- Gives a toy's tilting head three positions that click. It slides in the head and is pressed against the fixed neck.
- Distances are from the tilt axis, along the plunger.
- Neck: ABS, flat face at 10 when the head is level, with three V notches 15° apart whose flanks slope 35°. Their bottoms all lie at 9.45, so the middle one is 0.55 deep and the outer two 0.9, along the plunger.
- Bore in the head: mouth at 11.8, 4.1 across, narrowing by 0.7° a side.
- Spring: 3.6 outside, 0.4 wire, far end seated at 24.5, where the bore's foot narrows to 3.44 and grips the end coil. It should be 6.4 long in the notch, where it gives 4 N.
- Neither plunger nor spring may fall out while the head is open on the bench.
- Sideways load from the notch: about 4 N at each click.
- Indoors, lightly greased; one per toy, 100,000 a year.

Acetal slides well on ABS and keeps its shape under thousands of clicks, so the plunger is a small acetal moulding.

The nose is a 1 mm radius ball on a 2 mm stem. It rests on both flanks without reaching the bottom of the V, so the nose has no free play in the notch. The body is 3.8 mm across and starts 2.5 mm behind the tip, just inside the bore's mouth, so that the bore takes the sideways load close to the neck. At 8.5 mm from tip to shoulder, it leaves the spring its 6.4 mm.

Behind the shoulder a 2.88 mm tail enters the spring, whose inside is 2.8 mm. That slight grip keeps the plunger on its spring when the head is open.

A flat 1.5 mm from the axis carries the gate mark clear of the bore. A 1.2 mm hole from the tail cores out the thick body, which would otherwise sink and jam.

The part in build123d (millimetres):

```python
"""Plunger, with the tip of its nose at the origin and its tail toward +z.

PLUNGER_BORE and PLUNGER_TIP are places in the toy: less 5, they are distances from the tilt axis.
"""

import math
from build123d import *

RIB = 1.2
DRAFT = 0.7
LEAD_IN = 0.3
HEAD_SEAM = 5
TILT = (HEAD_SEAM, 76)
PLUNGER_X, PLUNGER_D, PLUNGER_LENGTH, PLUNGER_NOSE, PLUNGER_NOSE_R = -4, 3.8, 8.5, 2.5, 1
PLUNGER_FLAT = 1.5  # from its axis: the gate lies on this flat, clear of the bore
PLUNGER_BORE, SPRING_SEAT, SPRING_GRIP = (16.8, 29.5), 1.1, 0.16  # the spring's end coils are tight in the bore's foot and on the plunger's tail, so neither drops out
NOTCH_DEPTH, NOTCH_FLANK = 0.55, 35
NECK_R = 10
NOTCH_SLOPE = math.cos(math.radians(NOTCH_FLANK))
PLUNGER_TIP = TILT[0] + NECK_R - NOTCH_DEPTH + PLUNGER_NOSE_R * (1 / NOTCH_SLOPE - 1) + PLUNGER_X * math.tan(math.radians(DRAFT)) / NOTCH_SLOPE
DETENT_SPRING = (0.4, 3.6, 4, 8.5, PLUNGER_BORE[1] - PLUNGER_TIP - PLUNGER_LENGTH)
CUT = Mode.SUBTRACT
UP = (Align.CENTER, Align.CENTER, Align.MIN)


def lean_over(length, draft=DRAFT):
    return length * math.tan(math.radians(draft))


def boss(start, end, d, draft=0, mode=Mode.ADD):
    """A round boss or hole, d across at its start and widening by the draft."""
    way = Vector(end) - Vector(start)
    with Locations(Plane(start, z_dir=way)):
        if draft:
            Cone(d / 2, d / 2 + lean_over(way.length, draft), way.length, align=UP, mode=mode)
        else:
            Cylinder(d / 2, way.length, align=UP, mode=mode)


def peg(root, tip, d, draft=0):
    """A pin with a lead-in, d across at its tip and widening by the draft."""
    with BuildPart() as pin:
        boss(tip, root, d, draft)
        chamfer(pin.edges().filter_by(GeomType.CIRCLE).sort_by_distance(tip)[0], LEAD_IN)
    add(pin.part)


def block(x, y, z, mode=Mode.ADD):
    """A box between two values on each axis."""
    with Locations(tuple(sum(span) / 2 for span in (x, y, z))):
        Box(*(abs(b - a) for a, b in (x, y, z)), mode=mode)


def about(centre, half):
    return centre - half, centre + half


with BuildPart() as plunger:
    with Locations((0, 0, PLUNGER_NOSE_R)):
        Sphere(PLUNGER_NOSE_R)
    boss((0, 0, PLUNGER_NOSE_R), (0, 0, PLUNGER_NOSE), 2 * PLUNGER_NOSE_R)
    peg((0, 0, PLUNGER_NOSE), (0, 0, PLUNGER_LENGTH), PLUNGER_D)
    block((PLUNGER_FLAT, PLUNGER_D), about(0, PLUNGER_D), (0, PLUNGER_LENGTH), CUT)
    peg((0, 0, PLUNGER_LENGTH), (0, 0, PLUNGER_LENGTH + SPRING_SEAT), DETENT_SPRING[1] - 2 * DETENT_SPRING[0] + SPRING_GRIP / 2)
    boss((0, 0, PLUNGER_LENGTH + SPRING_SEAT), (0, 0, PLUNGER_NOSE + 2 * RIB), 1.2, -DRAFT, CUT)

result = plunger.part
```
